When somebody tugs at a stage's cable, the pull must end here and not at the motor's solder joints. Allow 20 N in any direction.

The plate fixes to the edge of a 5 mm thick flange, which has two M2 threads on its centreline, 7 mm apart, one above the other and 3.7 mm deep. Take the lower one as datum. The motor begins 2.5 mm to the right, flush with the flange edge, and its leads come out 37.5 mm to the right. Just past the motor's front end cover, its side lies 0.5 mm deeper. To the left, the plate must not stand out past the flange, whose side is 2.5 mm from the datum: the stage's body adjoins it there, and the sliding table comes within 0.5 mm. On two stages of three all this is mirrored, and the same plate must fit turned over.

A bought P-clip for the 6 mm cable goes on with an M3 x 5 screw, 13.5 mm to the right and 2 mm below the datum. Its foot is 2 mm thick and its loop sits 8 mm from the screw, to the right or upward. The screw must not press on the motor. Dry laboratory, 30 a year.

The clip's screw sets the thickness. With 2 mm of clip under the head, an M3 x 5 ends flush with the back of a 3 mm plate, so it cannot touch the motor, and all 3 mm are thread.

The plate is 28 x 18 mm. It covers the flange edge and carries the clip, and it ends well short of the motor's leads.

The worst tug pulls the loop straight outward, 21.5 mm from the M2 screws. The plate then bends by 20 x 21.5 = 430 N mm across 13.2 mm of steel between and beside the holes, or about 22 MPa. It pries on the flange's far edge and loads each M2 screw with 20 x 24 / 2.5 / 2 = 96 N, which they hold.

It is laser-cut from DC01. The holes are narrower than the sheet is thick, so they are drilled, and the clip's hole is tapped.

CAD program (CadQuery, mm):

```python
"""Cable plate, lying flat: y is up and z is its thickness. The brief's datum, the lower M2 screw, is at x = 54.5, y = 17."""

import cadquery as cq

CLEARANCE = {1.6: 1.8, 2: 2.4, 2.5: 2.9, 3: 3.4, 4: 4.5, 6: 6.6, 8: 9}
TABLE_L = 70
AXIS_H = 15
BODY_X = (-TABLE_L / 2, 52)
FLANGE_T = 5
PLATE_X, PLATE_Z, PLATE_T, PLATE_R = (BODY_X[1], 80), (10, 28), 3, 2
PLATE_SCREWS = [(BODY_X[1] + FLANGE_T / 2, z) for z in (17, 24)]
CLIP_AT = (68, AXIS_H)
CLIP_THREAD = 3

plate = (
    cq.Workplane("XY")
    .center(sum(PLATE_X) / 2, sum(PLATE_Z) / 2)
    .rect(PLATE_X[1] - PLATE_X[0], PLATE_Z[1] - PLATE_Z[0])
    .extrude(PLATE_T)
    .edges("|Z")
    .fillet(PLATE_R)
    .faces(">Z")
    .workplane(origin=(0, 0, PLATE_T))
    .pushPoints(PLATE_SCREWS)
    .hole(CLEARANCE[2])
    .faces(">Z")
    .workplane(origin=(0, 0, PLATE_T))
    .pushPoints([CLIP_AT])
    .hole(CLIP_THREAD)
)

result = plate
```
